This hub joins a 96 mm robot wheel to its shaft, a 7 mm hexagon with corners rounded to 8 mm, and must grip it without play. From the channel's centre plane, a shim on the shaft's bearing ends at 26 mm and the wheel's seat lies at 48.1 mm. There the wheel has a 14.1 mm bore and four M4 screws on a 16 mm square, which reach 11.6 mm inboard of the seat. The shaft ends at 54.5 mm. The opening in the wheel leaves 37 mm of diameter free. Torque reaches 2.3 N m and side load 48 N, with frequent reversals, and a team must be able to release the hub with a hexagon key. Quantity: 12,000 yearly.

Reversing torque would hammer any play in a hexagon fit, so the bore carries the torque and a clamp takes up the play. The hub is 6061-T6, turned at 32 mm diameter and broached to 7.04 mm across flats.

It has three zones. A 9 mm collar is slit right across into two jaws. A neck 3 mm long and 12 mm across lets them flex. A solid 10 mm flange carries the wheel, so clamping does not distort its seat. These add up to 22 mm and leave 0.1 mm to the shim.

Two M4 pinch screws pass the shaft at 8 mm on either side. They enter from opposite directions, which keeps the hub in balance.

The wheel's screws engage all 10 mm of the flange and end in the gap at the neck, 1.4 mm short of the collar. A pilot 13.95 mm across and 3 mm long centres the wheel, so the screws need not.

CAD program (build123d, mm):

```python
"""Clamping hub. A slit collar from z = 0, a neck, a tapped flange, and the pilot that centres the wheel.
z = 0 lies 26.1 mm from the channel's centre plane, and z points toward the wheel."""

from math import sqrt
from build123d import *

GRID = 8
LARGE_HOLE = 14  # nominal size of the pilot and the wheel's bore
PATTERN_R = GRID * sqrt(2)  # the square of 16 on which motors, hubs and wheels are bolted
LEAD_IN = 0.4
M4 = 4
M4_CLEAR = 4.3
M4_COUNTERBORE = 7.5
HEX = 7  # drawn to h9
HUB_BORE = HEX + 0.04
HEX_MOUTH = 4.3  # radius of a bore's lead-in
SPIGOT_D = LARGE_HOLE - 0.05
HUB_D = 32
HUB_COLLAR, HUB_NECK, HUB_FLANGE, HUB_PILOT = 9, 3, 10, 3
HUB_NECK_D = 12  # the two jaws flex here
HUB_SLIT, PINCH_X, PINCH_SEAT = 1, 8, 5
HUB_FACE = HUB_COLLAR + HUB_NECK + HUB_FLANGE
UP = (Align.CENTER, Align.CENTER, Align.MIN)
DOWN = (Align.CENTER, Align.CENTER, Align.MAX)


def hexagon(flats):
    """A hexagon with its corners on the x axis."""
    with BuildSketch() as sketch:
        RegularPolygon(flats / 2, 6, major_radius=False)
    return sketch.sketch


def turned(*corners):
    """The solid of revolution about z through corners (radius, z)."""
    with BuildPart() as body:
        with BuildSketch(Plane.XZ):
            Polygon(*corners, align=None)
        revolve(axis=Axis.Z)
    return body.part


def hex_bore(flats, start, end):
    """The room of a hexagon bore for a REX shaft, with a lead-in at both mouths."""
    with BuildPart() as room:
        with BuildSketch(Plane.XY.offset(start)):
            add(hexagon(flats))
        extrude(amount=end - start)
        add(turned((0, start), (HEX_MOUTH, start), (0, start + HEX_MOUTH)))
        add(turned((0, end), (0, end - HEX_MOUTH), (HEX_MOUTH, end)))
    return room.part


def pinch_plane(side):
    """Under the head of a pinch screw; the two enter from opposite sides, which keeps the hub in balance."""
    return Plane((side * PINCH_X, side * PINCH_SEAT, HUB_COLLAR / 2), x_dir=(1, 0, 0), z_dir=(0, side, 0))


outside, neck, pilot, end = HUB_D / 2, HUB_COLLAR + HUB_NECK, SPIGOT_D / 2, HUB_FACE + HUB_PILOT
with BuildPart() as hub:
    add(turned((0, 0), (outside - LEAD_IN, 0), (outside, LEAD_IN), (outside, HUB_COLLAR), (HUB_NECK_D / 2, HUB_COLLAR), (HUB_NECK_D / 2, neck),
               (outside, neck), (outside, HUB_FACE - LEAD_IN), (outside - LEAD_IN, HUB_FACE), (pilot, HUB_FACE), (pilot, end - LEAD_IN),
               (pilot - LEAD_IN, end), (0, end)))
    add(hex_bore(HUB_BORE, 0, end), mode=Mode.SUBTRACT)
    Box(2 * HUB_D, HUB_SLIT, neck, align=UP, mode=Mode.SUBTRACT)
    with Locations((0, 0, neck)), PolarLocations(PATTERN_R, 4, 45):
        Cylinder(M4 / 2, HUB_FLANGE, align=UP, mode=Mode.SUBTRACT)
    with Locations(pinch_plane(1), pinch_plane(-1)):
        Cylinder(M4_COUNTERBORE / 2, HUB_D, align=UP, mode=Mode.SUBTRACT)
        Cylinder(M4_CLEAR / 2, PINCH_SEAT, align=DOWN, mode=Mode.SUBTRACT)
        Cylinder(M4 / 2, HUB_D, align=DOWN, mode=Mode.SUBTRACT)

result = hub.part
```
